A 40 mm pin carries the tilting head of a glass lifter. It must not creep out sideways, yet a fitter should be able to free it with one hand tool.

- Near one end the pin has a turned groove, 32 mm at its root and 6.4 mm wide. The groove starts 0.1 mm inside the outer face of the bracket's cheek.
- The cheek has two M8 threads, 33 mm below the pin's axis and 22 mm to either side.
- On a side slope the pin may push along its axis with about 350 N.
- The pin may turn a little in its seat.
- The part is exposed to dust and wet hands, and is taken off and refitted during service.
- One per cart, 200 a year.

A flat plate whose straight edge drops into the groove holds the pin both ways and needs no machining. At 6 mm thick it fits the 6.4 mm groove with 0.4 mm of play in all, and it lies flat on the cheek.

With the screws central in their holes, the edge sits 16.1 mm below the pin's axis, 0.1 mm clear of the groove's root. The 9 mm holes let the plate shift 0.5 mm either way, so the fitter pulls it down against its screws before tightening them. The gap is then 0.6 mm, and the pin can turn without rubbing. The edge still reaches 3.4 mm into the groove and bears on about 51 mm². With 350 N that is under 7 MPa, so S235 is ample.

The plate is 76 × 32 mm with 4 mm corners and two 9 mm holes for the M8 screws. It is laser-cut, then tumbled to take off the burrs. I choose zinc plating over powder because a coat of paint would take up part of the play in the groove.

The part in CadQuery (millimetres):

```python
"""Keeper plate."""

import cadquery as cq

SIDES = (-1, 1)
KEEPER_T, KEEPER_DROP, KEEPER_SCREW, PIN_GROOVE = 6, 33, 22, 32

result = (
    cq.Workplane("XY", origin=(0, -PIN_GROOVE / 2 - 16.1, 0))
    .box(76, 32, KEEPER_T, centered=(True, True, False))
    .edges("|Z")
    .fillet(4)
    .faces(">Z")
    .workplane(origin=(0, 0, KEEPER_T))
    .pushPoints([(s * KEEPER_SCREW, -KEEPER_DROP) for s in SIDES])
    .hole(9)
)
```
